Close the gear pocket in the side of a robot's wrist; 300 robots a year. From the pitch axis, in mm, the pocket is two round hollows joined by their tangents: radius 78 on the axis and radius 36 at 104 below it. The casting's machined rim round it follows radii of 92 and 52 on the same centres and may be tapped.

A rubber gasket, 1.25 mm when squeezed, lies on the rim. Inside, the highest turning screw heads stay 1 mm below the rim's face. The pocket is full of grease, filled from this side through an M10 × 1 plug, 8 mm long, which must not stand proud. Cases and pallets pass close by, so the outside should offer nothing to catch. Splashing water outside.

The grease plug sets the thickness. It is 8 mm long and sunk 1.5 mm, so the cover is 10 mm thick and holds all of it. That also makes the plate stiff enough to press the gasket evenly between screws. I mill it from 6061-T6 plate and paint it.

The outline repeats the casting's rim, 92 and 52 mm in radius. The inside stays flat, because the gasket's thickness and the millimetre below the rim already leave about 2 mm over the turning screw heads.

Nine M5 screws go round the edge. Five lie on an 85 mm radius and two on a 44 mm radius, each in the middle of the rim's band, and two more hold the straight sides. Their heads sink into 5 mm counterbores and end flush. A 1 mm chamfer takes the outer edge away. The five upper counterbores reach out to a radius of 90 mm, so 1 mm of flat is left there. A 2 mm chamfer would begin just where they end, and leave a sharp edge at each. The plug sits 60 mm above the axis.

CAD program (CadQuery, mm):

```python
"""Gear cover."""

import math
import cadquery as cq


def polar(radius, angle, at=(0, 0)):
    return (at[0] + radius * math.cos(math.radians(angle)), at[1] + radius * math.sin(math.radians(angle)))


CLEARANCE = 5.5
COUNTERBORE = 10
PLUG = 10  # grease plugs to DIN 906
GASKET_SQUEEZED = 1.25
MODULE = 2
FAR_R = 92
FAR_FACE = 109
LOBE_R = 52
UPPER_TEETH, LOWER_TEETH = 73, 31
CROSS_DROP = MODULE * (UPPER_TEETH + LOWER_TEETH) / 2
GEAR_COVER, GEAR_COVER_AT = 10, FAR_FACE + GASKET_SQUEEZED
GEAR_COVER_SCREWS = (
    [polar(85, 90 + 55 * k) for k in range(-2, 3)]
    + [(-55, -86), (55, -86)]
    + [polar(44, angle, (0, -CROSS_DROP)) for angle in (225, 315)]
)
SEAT = GEAR_COVER_AT + 5  # where the heads bear
COVER_PLUG_AT = (0, 60)

# where the straight flanks touch the two arcs
touch = -math.degrees(math.asin((FAR_R - LOBE_R) / CROSS_DROP))
upper = polar(FAR_R, touch)
lower = polar(LOBE_R, touch, (0, -CROSS_DROP))

top = GEAR_COVER_AT + GEAR_COVER
outer_face = cq.Workplane("XZ", origin=(0, top, 0))

cover = (
    outer_face
    .moveTo(*upper)
    .threePointArc((0, FAR_R), (-upper[0], upper[1]))
    .lineTo(-lower[0], lower[1])
    .threePointArc((0, -CROSS_DROP - LOBE_R), lower)
    .close()
    .extrude(GEAR_COVER)
    .faces(">Y")
    .edges()
    .chamfer(1)  # leaves a flat outside the upper counterbores
)

cover = (
    cover.copyWorkplane(outer_face)
    .pushPoints(GEAR_COVER_SCREWS)
    .circle(COUNTERBORE / 2)
    .cutBlind(top - SEAT)
    .copyWorkplane(outer_face)
    .pushPoints(GEAR_COVER_SCREWS)
    .circle(CLEARANCE / 2)
    .cutBlind(GEAR_COVER + 1)
    .copyWorkplane(outer_face)
    .pushPoints([COVER_PLUG_AT])
    .circle(PLUG / 2)
    .cutBlind(GEAR_COVER + 1)
)

result = cover
```
